- Ring that closes a stack of rotary vacuum seals and passes the main bearing's load into the body.
- Datum: the body's shoulder, height 0. The bore is 176 above it and 162 below it.
- Top seal, 155 x 162: its upper edge is at -1. Its V-spring opens upward, about 2 wide inside at the mouth when fitted and 1.2 at the floor, which is at -3.9. The lips must stay free.
- Bearing outer ring, 168.3 to 176 across, stands at 3.5 and presses down with 3.1 kN.
- The rotor's shoulder, 165 across, turns at 2 and above.
- The rotor's ground steel sleeve, 155, is lowered through this ring at assembly. Its tip is tapered to 153.4, and the seal's free inner lip is 154.5. The sleeve must not be scratched.
- On the air side, baked at 150 °C. 40 a year.

This ring supports the bearing, holds the seals down and steers the sleeve. Steel could scratch the ground sleeve, so it is tin bronze, turned in two chuckings: nose, outside and guide bore in the first, the rim's top and the recess inside it in the second.

The guide bore is 155.4, leaving 0.2 a side. The sleeve's tip is 0.55 inside the free lip, so even pushed fully over, with this ring's own 0.05 of play in the body, it still clears the lip by 0.3.

A tapered nose, 1.6 wide narrowing to 1, reaches into the V-spring and stops 0.2 above its floor. It keeps the seal from rising without touching a lip.

The bearing stands on a rim from 171 to 175.9 across, 3.5 high. Its 1335 mm² carry 3.1 kN at 2.3 MPa. Inside the rim the web is only 1.5 thick, which leaves 0.5 under the rotor's shoulder.

CAD program (OpenSCAD, mm):

```openscad
// Seal retainer. Shuts the gland under the bearing's outer ring. Its bronze bore guides the sleeve into the lips without scratching it

$fn = 360;

EDGE = 0.4;
SLEEVE_D = 155;
GLAND_D = 162;
GLAND_Z = 4;
SEALS = 3;
SEAL_H = 4;
SEAL_HEEL = 1;
SPRING_T = 0.1;
CHAMBER_H = 5;
SPACER_WEB = 1.6;
SPACER_NOSE = 1;
SPACER_PLAY = 0.05;
STACK_PLAY = 0.2;
GUIDE_GAP = 0.2;
SEAL_R = (SLEEVE_D + GLAND_D) / 4;
SEAL_Z = [for (k = [0 : SEALS - 1]) GLAND_Z + k * (SEAL_H + CHAMBER_H)];
NOSE_Z = SEAL_HEEL + SPRING_T;
NOSE_L = SEAL_H - NOSE_Z;
MAIN_D = 176;
MAIN_Z = 30.5;
MAIN_LAND = 2.5;
RETAINER_Z = 27;
RETAINER_T = 1.5;

// Half section (radius, level) of a ring whose origin lies at the level datum.
module section_z(points, datum = 0) {
    polygon([for (p = points) [p[0], p[1] - datum]]);
}

// Section of the tapered nose that reaches into the root of a seal's spring, from the inside out.
function nose(z) = [
    [SEAL_R - SPACER_WEB / 2, z + NOSE_L],
    [SEAL_R - SPACER_NOSE / 2, z],
    [SEAL_R + SPACER_NOSE / 2, z],
    [SEAL_R + SPACER_WEB / 2, z + NOSE_L]
];

outer = MAIN_D / 2 - SPACER_PLAY;
rim = MAIN_D / 2 - MAIN_LAND;
top = RETAINER_Z + RETAINER_T;
web_in = SEAL_R - SPACER_WEB / 2;
web_out = SEAL_R + SPACER_WEB / 2;
guide = SLEEVE_D / 2 + GUIDE_GAP;

module retainer() {
    rotate_extrude()
        section_z(concat(nose(SEAL_Z[SEALS - 1] + NOSE_Z + STACK_PLAY), [
            [web_out, RETAINER_Z],
            [outer - EDGE, RETAINER_Z],
            [outer, RETAINER_Z + EDGE],
            [outer, MAIN_Z],
            [rim, MAIN_Z],
            [rim, top],
            [guide + EDGE, top],
            [guide, top - EDGE],
            [guide, RETAINER_Z],
            [web_in, RETAINER_Z]
        ]), RETAINER_Z);
}

retainer();
```
